Two 5 kg battery packs, each 300 × 115 × 105 mm, lie lengthwise side by side in a boat, centred at X 1,160 and Y ±57.6, and need a floor that rests on two 10 mm wide stringers at Y ±58, whose tops are at Z 70. The floor must be held to the stringers at X 996 and X 1,324, where the packs' end stops share its fixings, and must offer M4 threads for hold-down straps at X 1,130 and X 1,250, Y ±131.4, which carry the packs' 98 N if the boat turns over. A bulkhead's forward face at X 976 and side walls at Y ±182 limit the room, bilge water may splash it, and the shop builds 12 a year.

Each pack's middle lies almost exactly over a stringer, so the floor has little bending to resist and 2 mm sheet is enough. I use 5052, which bends well and stands salt air. It is laser-cut with all its holes in the flat.

The tray is 348 mm long and 310 mm wide. Lips 15 mm high along both sides stiffen the edges that overhang the stringers, where the straps pull.

Two millimetres would give an M4 screw fewer than three threads. The strap points therefore have 5.4 mm holes for clinch nuts, pressed in from below, so a pull from above draws them tighter. Four 4.5 mm holes take the screws into the stringers.

Three windows of 70 × 70 mm along the middle, between the stringers, save weight where the packs need no support.

The part in CadQuery (millimetres):

```python
"""Battery tray. X and Y are the boat's; Z 0 is the tray's underside, which lies at the boat's Z 70."""

import cadquery as cq

FRAMING_T = 10
STRINGER_IN = 53
STRINGER_Y = STRINGER_IN + FRAMING_T / 2
TRAY_T, TRAY_LIP = 2, 15
BATTERY_TRAY = (986, 1334, 310)
BATTERY = (300, 115, 105)
BATTERY_X = 1160
STRAP_XS = (1130, 1250)
BATTERY_PLAY = 0.2
CLINCH_HOLE = 5.4
CLEARANCE = {3: 3.4, 4: 4.5, 5: 5.5, 6: 6.6, 8: 9}


def both_sides(points):
    return [*points, *((x, -y, *rest) for x, y, *rest in reversed(points) if y)]


BATTERY_TRAY_SCREWS = [BATTERY_X + side * (BATTERY[0] / 2 + 14) for side in (-1, 1)]
STRAP_HALF = BATTERY[1] + 2 * BATTERY_PLAY
STRAP_FEET = both_sides([(x, STRAP_HALF + 16) for x in STRAP_XS])
on_stringers = lambda xs: both_sides([(x, STRINGER_Y) for x in xs])


def bent_tray(length, width, height, t):
    """Sheet with both long sides bent up, with an inside radius of one thickness."""
    inside = (
        cq.Workplane("XY", origin=(0, 0, t))
        .box(length, width - 2 * t, height, centered=(True, True, False))
        .edges("|X and <Z")
        .fillet(t)
    )
    return (
        cq.Workplane("XY")
        .box(length, width, height, centered=(True, True, False))
        .edges("|X and <Z")
        .fillet(2 * t)
        .cut(inside)
    )


sizes = BATTERY_TRAY
pilots = STRAP_FEET
pilot_d = CLINCH_HOLE
screws = BATTERY_TRAY_SCREWS
windows = [(BATTERY_X + 100 * k, 0) for k in (-1, 0, 1)]

start, end, width = sizes
part = bent_tray(end - start, width, TRAY_LIP, TRAY_T).translate(((start + end) / 2, 0, 0))

for points, d in ((pilots, pilot_d), (on_stringers(screws), CLEARANCE[4])):
    part = part.cut(cq.Workplane("XY").pushPoints(points).circle(d / 2).extrude(TRAY_T))

part = part.cut(
    cq.Workplane("XY").pushPoints(windows).rect(70, 70).extrude(TRAY_T).edges("|Z").fillet(12)
)

result = part
```
